- Inside a robot's spring balancer, a hollow rod slides over this part, which keeps it in line from within.
- Datum: outer face of the balancer's rear cover.
- Cover: a 35 mm bore, 24 mm long with a 1 mm chamfer at each end, is its only support.
- Bush: bronze, 34 mm bore with a 0.8 mm chamfer at each end, 41.7 mm outside, to be carried from 415 to 445 mm.
- Rod: 42 mm bore, clear from 54 to 475 mm at rest; it moves up to 180 mm away from the cover.
- Load: at worst the weight of rod, piston and half the springs, about 60 kg, at the bush.
- The rod's far end is closed, and air must get in and out as it moves.
- 600 a year.

Held at one end and loaded near the other, this is a cantilever of about 406 mm from the cover's inner face. The 60 kg put 240 Nm on its seat. With 35 mm outside and 26 mm inside that is 82 MPa, low for C45.

The body is 36 mm across, 3 mm clear of the sliding rod all round, so only the bronze bush touches it. The 26 mm bore runs right through and lets the rod breathe through the cover.

Both ends are press fits. Each has a shoulder, but neither is a true stop: with their chamfers the cover's bore is 37 mm across at its face and the bush's 35.6 mm, so the 36 mm body would go about 0.8 mm too far into the cover, and the bush 0.1 mm too far onto the tube. Press both flush on a flat plate instead: the tube, from the cover's inner side, with the cover's outer face, and the bush with the tube's front end. The rear seat is 35.06 mm for the cover's 35 mm bore. The front seat is 34.06 mm for the bush and 30 mm long, the bush's full length. The whole is 445 mm.

Precision tube already has the outside and the bore, so only its ends are turned. Oil is enough protection inside the balancer.

CAD program (OpenSCAD, mm):

```openscad
// Guide tube, along z: the cover's outer face is at z = -295, the bush's far end at z = 150.

$fn = 96;

LEAD_IN = 0.3;  // chamfer
TIGHT = 0.03;

SHELL_REAR = -275;
GUIDE_D = 36;
BUSH_ENDS = [120, 150];

start = SHELL_REAR - 20;
shoulder = SHELL_REAR + 4;
bore_r = 26 / 2;
rear_r = (GUIDE_D - 1 + 2 * TIGHT) / 2;
guide_r = GUIDE_D / 2;
bush_r = (GUIDE_D - 2 + 2 * TIGHT) / 2;
shoulder_lead = min(LEAD_IN, (guide_r - rear_r) * 0.6);  // the rear shoulder is low

// Corners (radius, z) of the half section
GUIDE_TUBE = [
    [bore_r + LEAD_IN, start],
    [rear_r - LEAD_IN, start],
    [rear_r, start + LEAD_IN],
    [rear_r, shoulder],
    [guide_r - shoulder_lead, shoulder],
    [guide_r, shoulder + shoulder_lead],
    [guide_r, BUSH_ENDS[0] - LEAD_IN],
    [guide_r - LEAD_IN, BUSH_ENDS[0]],
    [bush_r, BUSH_ENDS[0]],
    [bush_r, BUSH_ENDS[1] - LEAD_IN],
    [bush_r - LEAD_IN, BUSH_ENDS[1]],
    [bore_r + LEAD_IN, BUSH_ENDS[1]],
    [bore_r, BUSH_ENDS[1] - LEAD_IN],
    [bore_r, start + LEAD_IN]
];

rotate_extrude()
    polygon(GUIDE_TUBE);
```
